- Connects a lift motor to the end of a drone's boom.
- Datum: the motor's axis and the face on which its base bears; x along the boom toward the wing, z up.
- Motor: hangs below; 42 mm flange, four M4 screws from above on a 32 mm circle.
- Boom: a square carbon tube, 20 mm outside with 1.2 mm walls, starting at x 38. Its underside is at z -8, with two 3.4 mm holes at x 46 and 66. A plate inside it has M3 threads.
- Room: the surrounding shell leaves 50 mm across; a frame in it starts at x 74.
- Load: 60 N upward on the axis and 1.8 N m about it, with vibration.
- The joint must not depend on glue, and must come apart.
- Outdoors, dry, up to 40 °C.
- 400 a year.

Vibrating thrust and a joint without glue call for metal. I mill the seat from 6061-T6: outline, channel and holes from above, then the motor's face from below. Anodising separates the aluminium from the carbon.

The head is a 5 mm plate about 33 mm square, just large enough for the motor's screws. Behind it a channel holds the tube by its floor and sides over 35 mm. The sides, each 2 mm thick, take the motor's torque.

Two M3 screws pull the tube's floor between the seat and the threaded plate. Thrust levers the seat about the tube's end at x 38. If the rear screw acted alone it would carry 60 x 38/28 = 81 N, which is small for M3.

The plate is weakest just ahead of the channel, where it is 24 mm wide. There 60 N x 32 mm over 100 mm³ gives 19 MPa, and the motor's torque adds about 4 MPa, far below the alloy's yield, which leaves margin for fatigue.

CAD program (build123d, mm):

```python
"""Motor seat. z = 0 is the face that the motor bears on."""

import math
from build123d import *

BOND = 0.1
ROTOR_X = (99, 935)
CORE = 20
CORE_Z = 248
MOTOR_Z = 246
SEAT_TOP = 251
BOLT_CIRCLE = 32
SEAT_CHANNEL = (32, 35, 73, 12, 235.5)  # end wall, start of the slot, end, half width, underside
SEAT_BORE = 14
SEAT_SCREWS = (145, 165)
Z = Vector(0, 0, 1)
CUT, SIDES = Mode.SUBTRACT, (-1, 1)


def slab(x0, x1, y0, y1, z0, z1):
    return Solid.make_box(abs(x1 - x0), abs(y1 - y0), abs(z1 - z0), Plane((min(x0, x1), min(y0, y1), min(z0, z1))))


def pad(x0, x1, y0, y1, z0, z1, radius, grow=0):
    """An upright prism with round corners."""
    with BuildPart() as prism:
        with BuildSketch(Plane.XY.offset(min(z0, z1))):
            with Locations(((x0 + x1) / 2, (y0 + y1) / 2)):
                RectangleRounded(x1 - x0 + 2 * grow, y1 - y0 + 2 * grow, max(radius + grow, 1))
        extrude(amount=abs(z1 - z0))
    return prism.part


def corners_of(length, width):
    return [(a * length / 2, b * width / 2) for a in SIDES for b in SIDES]


MOTOR_BOLTS = corners_of(BOLT_CIRCLE / math.sqrt(2), BOLT_CIRCLE / math.sqrt(2))
SEAT_HOLES = [(x - ROTOR_X[0], 0) for x in SEAT_SCREWS]


def seat_outline():
    """The motor seat from above, about the rotor's axis: a square head, and the channel that takes the core."""
    head, (_, _, end, half, _) = BOLT_CIRCLE / math.sqrt(8) + 5, SEAT_CHANNEL
    with BuildSketch() as outline:
        Polygon((-head, -head), (head, -head), (head + 10, -half), (end, -half), (end, half), (head + 10, half), (head, head), (-head, head), align=None)
        fillet([v for v in outline.vertices() if v.X < end], 5)
    return outline.sketch


def seat_slot():
    return pad(SEAT_CHANNEL[1], SEAT_CHANNEL[2] + 10, -CORE / 2 - BOND / 2, CORE / 2 + BOND / 2, CORE_Z - CORE / 2 - MOTOR_Z, 20, 3)


wall, *_, low = SEAT_CHANNEL
with BuildPart() as seat:
    extrude(Pos(0, 0, low - MOTOR_Z) * seat_outline(), SEAT_TOP - low, dir=Z)
    add(slab(-30, wall, -30, 30, -20, 0), mode=CUT)
    add(seat_slot(), mode=CUT)
    with Locations((0, 0, SEAT_TOP - MOTOR_Z)):
        Hole(SEAT_BORE / 2)
        with Locations(MOTOR_BOLTS):
            Hole(2.25)
        with Locations(SEAT_HOLES):
            Hole(1.7)

result = seat.part
```
